- A hand screw that clamps the outer end of a camera rail to its bracket, without tools.
- Datum: the bracket's rear face and the axis of the hole. Depths count forward, through the bracket.
- Bracket: 12 mm thick with a 9 mm hole.
- Rail: from 12 to 26 mm deep, threaded M8 right through.
- A rotating feed screw crosses the axis in front of the rail, from 31 mm deep. Keep clear of it.
- Behind the bracket, a lamp box that is 55 mm deep hangs above and 17 mm to one side, its underside 45 mm over the axis. The hand has to work below it.
- Tightened by hand to about 3 N m.
- 40 a year; clean indoor air.

The grip is 95 mm long, so it stands 40 mm out beyond the lamp box and the hand can close round it. It's 26 mm thick where the hand turns it and narrows to 20 mm at the bracket.

The stud is 24 mm long. That puts 12 mm of M8 thread into the rail, one and a half diameters, and ends 2 mm inside the rail's front face, clear of the feed screw. The first 5.5 mm under the shoulder are plain, since they only pass the bracket.

Grip and stud are one piece of 6061, turned from bar in two chuckings and anodised black. The weakest section is the 6 mm relief behind the thread. At 3 N m it sees about 66 MPa of pull and 71 MPa of shear, together some 140 MPa, half the alloy's yield. So a steel stud isn't needed.

The part in OpenSCAD (millimetres):

```openscad
// Rail handle. z = 0 is the bracket's rear face; z points to the rear, along the grip, so the brief's depths are negative here.

$fn = 96;

STUD_RELIEF = [6, 2.5];  // diameter and width, behind M8 threads
HANDLE_D = 26;
HANDLE_LENGTH = 95;
HANDLE_STUD = 24;
HANDLE_FLARE = [20, 30];
HANDLE_NECK = [-8, -8 + STUD_RELIEF[1]];

// A profile of [diameter, z], revolved about z.
module turned(profile) {
    rotate_extrude()
        polygon([for (p = profile) [p[0] / 2, p[1]]]);
}

module handle() {
    core = STUD_RELIEF[0];
    turned([
        [0, -HANDLE_STUD],
        [core, -HANDLE_STUD],
        [8, 1 - HANDLE_STUD],
        [8, HANDLE_NECK[0]],
        [core, HANDLE_NECK[0]],
        [core, HANDLE_NECK[1]],
        [8, HANDLE_NECK[1]],
        [8, 0],
        [HANDLE_D - 6, 0],
        [HANDLE_D - 6, HANDLE_FLARE[0]],
        [HANDLE_D, HANDLE_FLARE[1]],
        [HANDLE_D, HANDLE_LENGTH - 3],
        [HANDLE_D - 6, HANDLE_LENGTH],
        [0, HANDLE_LENGTH]
    ]);
}

handle();
```
